- Spacer and pin holder between a camera dolly's frame and a floating wheel truck below.
- Datum: the truck's flat top at rest, on the swivel's axis, up positive.
- The frame's steel plate has its underside at 65 mm. An M8 screw comes down through a 9 mm slot in it.
- The truck hangs on an M8 shoulder screw from below, with a 10 x 20 mm shoulder and 13 mm of thread. The shoulder must seat at 8 mm.
- A 16 mm bush stands 5.4 mm up from the truck, round that shoulder.
- The truck's top is flat for 12.2 mm either side of the axis, then rises at 45°.
- The truck must be free to lift 2 mm, then stop against this part. It rocks up to 4° about the bush's top.
- Load: 110 N upward, if the dolly is pushed over onto this truck.
- 300 a year.

The stop at 2 mm and the plate at 65 mm make the post 63 mm long. I turn it from 30 mm aluminium bar, working from both ends; 110 N is nothing to that section, and the diameter gives the plate a broad seat.

The shoulder screw seats 6 mm inside the lower end, in an 18 mm pocket. The pocket also swallows the bush, with 1 mm all round. That is enough because the bush rocks about its own top and hardly moves there.

The lower rim needs care. At a 15 mm radius the truck's sloping side already stands 2.8 mm above its flat, higher than the post's end. A 3.5 mm chamfer brings the end down to an 11.5 mm radius, so it lands on the flat and nowhere else.

Both ends have blind M8 threads, 18 mm deep, and solid metal remains between them.

The model, in FreeCAD:

```python
"""Outer post. Its lower end is at z = 0, which is 2 mm above the truck's flat top at rest; up is positive."""

import FreeCAD as App
import Part
from FreeCAD import Vector

PITCH = {3: 0.5, 4: 0.7, 5: 0.8, 6: 1, 8: 1.25}
TAP_DRILL = {3: 2.5, 4: 3.3, 5: 4.2, 6: 5, 8: 6.8}
RUN_OUT = 3  # pitches of plain hole under a blind thread
DRILL_POINT = 0.3  # length of a drill's point, in diameters
LEAD_IN = 0.5
RAIL_Z = 42.5
CARRIER_SEAT = 40.5
POST_D = 30
POST_THREAD = 18
TRUCK_RISE, GUIDE_POCKET, GUIDE_SUNK, GUIDE_NOSE = 2, 18, 6, 3.5  # the post's nose clears the truck's sloping sides
OUTER_POST_Z = RAIL_Z + CARRIER_SEAT + TRUCK_RISE
FRAME_Z = 152
DECK_T = 4
DOWN = App.Rotation(Vector(1, 0, 0), 180)


def edges_at(shape, z):
    return [e for e in shape.Edges if abs(e.CenterOfMass.z - z) < 1e-4]


def blind_thread(d, depth):
    """The room of a tapped blind hole under z = 0."""
    core, floor = TAP_DRILL[d], depth + RUN_OUT * PITCH[d]
    axis = Vector(0, 0, -1)
    thread = Part.makeCylinder(d / 2, depth, Vector(0, 0, 0), axis)
    drill = Part.makeCylinder(core / 2, floor, Vector(0, 0, 0), axis)
    point = Part.makeCone(core / 2, 0, DRILL_POINT * core, Vector(0, 0, -floor), axis)
    return thread.multiFuse([drill, point]).removeSplitter()


def post(length, pocket, sunk, nose):
    pillar = Part.makeCylinder(POST_D / 2, length)
    pillar = pillar.makeChamfer(LEAD_IN, edges_at(pillar, length))
    pillar = pillar.makeChamfer(nose, edges_at(pillar, 0))
    pillar = pillar.cut(Part.makeCylinder(pocket / 2, sunk))
    mouth = min(edges_at(pillar, 0), key=lambda e: e.Length)
    pillar = pillar.makeChamfer(LEAD_IN, [mouth])
    hole = blind_thread(8, POST_THREAD)
    pillar = pillar.cut(hole.translated(Vector(0, 0, length)))
    return pillar.cut(hole.transformed(App.Placement(Vector(0, 0, sunk), DOWN).toMatrix()))


OUTER_POST = FRAME_Z - DECK_T - OUTER_POST_Z, GUIDE_POCKET, GUIDE_SUNK, GUIDE_NOSE

result = post(*OUTER_POST)
Part.show(result)
```
